This upright carries the drive of a belt oil skimmer on a tank lid, where two M8 bolts stand 80 mm apart, 81 mm from the belt's middle plane on the motor side. Measured from the lid and that plane, the gearmotor's mounting face is 56 mm out and its 15 mm shaft 247.5 mm up, with four M5 screws at 64 mm (upright) x 86 mm, centred 11 mm to one side of the shaft; a 5 mm rib for the lower pulley joins the belt side up to 100 mm, a 24 mm lug joins it at the top, and a cover slides down over both side edges in grooves 150.5 mm across, 50.5 to 56.5 mm out, closing at 318.5 mm. The endless belt must come off sideways, and the 300 made a year must stand oil, coolant, the unit's 118 N and a 50 N knock 360 mm below the lid.

The belt has to come off sideways, so a single plate carries everything and its foot turns under the motor, leaving the belt side open. It is 5 mm S235, laser cut, bent once and powder coated with the threads masked.

Knock and weight put at most 50 x 360 + 118 x 81 = 27,600 N mm into the foot. Across the bolt holes (148 - 18) x 5² / 6 = 542 mm³ is left, so it sees about 51 MPa, far below yield.

The 9 mm bolt holes sit 20 mm from the foot's end, and their edges stay 15.5 mm from the bend. The four M5 holes are tapped, so the motor is screwed on from its own side without nuts. A 32 mm hole clears the shaft.

At 148 mm wide the plate has 1.25 mm of play at each edge in the cover's grooves, and 0.5 mm on each face. It ends 1 mm under the cover's top. Its upper corners are cut 5 mm to lead the cover on.

The model, in OpenSCAD:

```openscad
// Motor plate. In use +x points down; x = 0 is the tank lid, y = 0 the belt's middle plane, and the motor is on the -y side.

$fn = 96;

M5 = 5;
CLEAR_M8 = 9;  // ISO 273
SHEET = 1.5;
SLIDE_GAP = 0.5;
FRONT_Y = -58;
PLATE_T = 5;
PLATE_W = 148;
PLATE_H = 317.5;
MOTOR_Y = FRONT_Y + SHEET + SLIDE_GAP;
PLATE_Y = MOTOR_Y + PLATE_T;
FOOT = 50;
PLATE_CORNER = 5;  // the cut corners at the top lead the cover on
FOOT_PITCH = 80;  // two M8 bolts to the tank
FOOT_EDGE = 20;
DRIVE_X = -247.5;
SHAFT_HOLE = 32;
CASE_Z = -11;
MOUNT_PITCH = [64, 86];
MOUNT_HOLES = [for (a = [-1, 1], b = [-1, 1])
    [a * MOUNT_PITCH[0] / 2, CASE_Z + b * MOUNT_PITCH[1] / 2]];

toe = PLATE_Y - FOOT;
eps = 0.01;

function arc(centre, r, from, to, steps = 24) =
    [for (i = [0:steps])
        let (a = from + (to - from) * i / steps)
        centre + r * [cos(a), sin(a)]];

// Section of the bent sheet; radius is the inner one.
module folded(thickness, radius) {
    outer = radius + thickness;
    centre = [-outer, PLATE_Y - outer];
    polygon(concat(
        [[0, toe]],
        arc(centre, outer, 0, 90),
        [[-PLATE_H, PLATE_Y], [-PLATE_H, PLATE_Y - thickness]],
        arc(centre, radius, 90, 0),
        [[-thickness, toe]]
    ));
}

// Square bar along z that chamfers the edge on its axis.
module corner_cut() {
    rotate([0, 0, 45])
        cube([PLATE_CORNER * sqrt(2), PLATE_CORNER * sqrt(2), PLATE_T + 2 * eps], center = true);
}

// Hole through the plate, along y.
module plate_hole(d) {
    rotate([90, 0, 0])
        translate([0, 0, -eps])
            cylinder(d = d, h = PLATE_T + 2 * eps);
}

difference() {
    linear_extrude(height = PLATE_W, center = true)
        folded(PLATE_T, PLATE_T);

    for (side = [-1, 1]) {
        // corners of the foot
        translate([-PLATE_T / 2, toe, side * PLATE_W / 2])
            rotate([0, 90, 0])
                corner_cut();

        // corners at the top
        translate([-PLATE_H, PLATE_Y - PLATE_T / 2, side * PLATE_W / 2])
            rotate([90, 0, 0])
                corner_cut();

        // foot bolts
        translate([-PLATE_T - eps, toe + FOOT_EDGE, side * FOOT_PITCH / 2])
            rotate([0, 90, 0])
                cylinder(d = CLEAR_M8, h = PLATE_T + 2 * eps);
    }

    // motor shaft and mount
    translate([DRIVE_X, PLATE_Y, 0]) {
        plate_hole(SHAFT_HOLE);
        for (p = MOUNT_HOLES)
            translate([p[0], 0, p[1]])
                plate_hole(M5);
    }
}
```
